Inside a machine's control cabinet, the switchgear sits on a plate that can be fitted through the door. This is that plate.

Datum: the cabinet's inner lower front corner; y runs across, z up. The cabinet is 298 x 616.

- Four M8 screws pass through it at y = 74 and 255, z = 132 and 575. They also hold the cabinet to the machine.
- Rails at z = 98, 237, 381 and 520, and wiring ducts at z = 154.5, 319.5, 442.5 and 597.5, each fixed by M4 screws at y = 79 and 249.
- An upright duct at y = 278.5 has M4 screws at z = 291 and 461.
- Screws go in from the front only; the back can't be reached.
- The door's opening is 268 wide and 592 high.
- Load: about 4 kg of switchgear, shaken by each stroke.
- 60 a year; dry, IP54.

With no access from behind, every M4 screw needs its thread in the plate itself. That sets the thickness: 4 mm holds nearly six turns of M4, where common cabinet sheet would hold two. The same thickness carries 4 kg without any folded edges, so the part stays flat.

It measures 223 x 526 mm with corners rounded to 3. That reaches all the fixing points and still passes through the door's opening with room for fingers.

Laser cutting makes the outline and the holes in one go, and the eighteen M4 threads are tapped afterwards. Four 9 mm holes clear the M8 screws and allow for small errors between cabinet and machine.

Galvanised sheet, DX51D, needs no paint. The rails therefore sit on bare metal.

The part in CadQuery (millimetres):

```python
"""Mounting plate. y and z start at the cabinet's corner; x = 0 is the plate's front face, and x points out through the door."""

import cadquery as cq


def spaced(count, pitch):
    return [(k - (count - 1) / 2) * pitch for k in range(count)]


CLEAR = {3: 3.4, 4: 4.5, 5: 5.5, 6: 6.6, 8: 9, 10: 11, 12: 13.5}
CAB_H = 616
PANEL_T = 4
CAB_HOLES = [(y, z) for y in (74, 255) for z in (132, 575)]
DIN_Y = 164
DIN_L = 202
DIN_HOLES = spaced(2, 170)
DUCT_W = 25
DUCT_TOP = CAB_H - 6
ROW_H, WIRE_ROOM = (90, 58, 100, 48), 20  # the tallest device on each rail, and the room between its terminals and the duct
DUCT_Z = [DUCT_TOP - DUCT_W / 2 - sum(h + 2 * WIRE_ROOM + DUCT_W for h in ROW_H[:k]) for k in range(len(ROW_H))]
DIN_Z = [z - WIRE_ROOM - (DUCT_W + h) / 2 for z, h in zip(DUCT_Z, ROW_H)]
RISER_Y = DIN_Y + (DIN_L + DUCT_W) / 2 + 1
RISER_Z = (DUCT_Z[0] + DUCT_Z[-1]) / 2


result = (
    cq.Workplane("YZ")
    .moveTo(62, 79)
    .rect(285 - 62, 605 - 79, centered=False)
    .extrude(-PANEL_T)
    .edges("|X")
    .fillet(3)
    .pushPoints(CAB_HOLES)
    .hole(CLEAR[8])
    .pushPoints([(DIN_Y + y, z) for z in (*DIN_Z, *DUCT_Z) for y in DIN_HOLES])
    .hole(4)
    .pushPoints([(RISER_Y, RISER_Z + z) for z in DIN_HOLES])
    .hole(4)
)
```
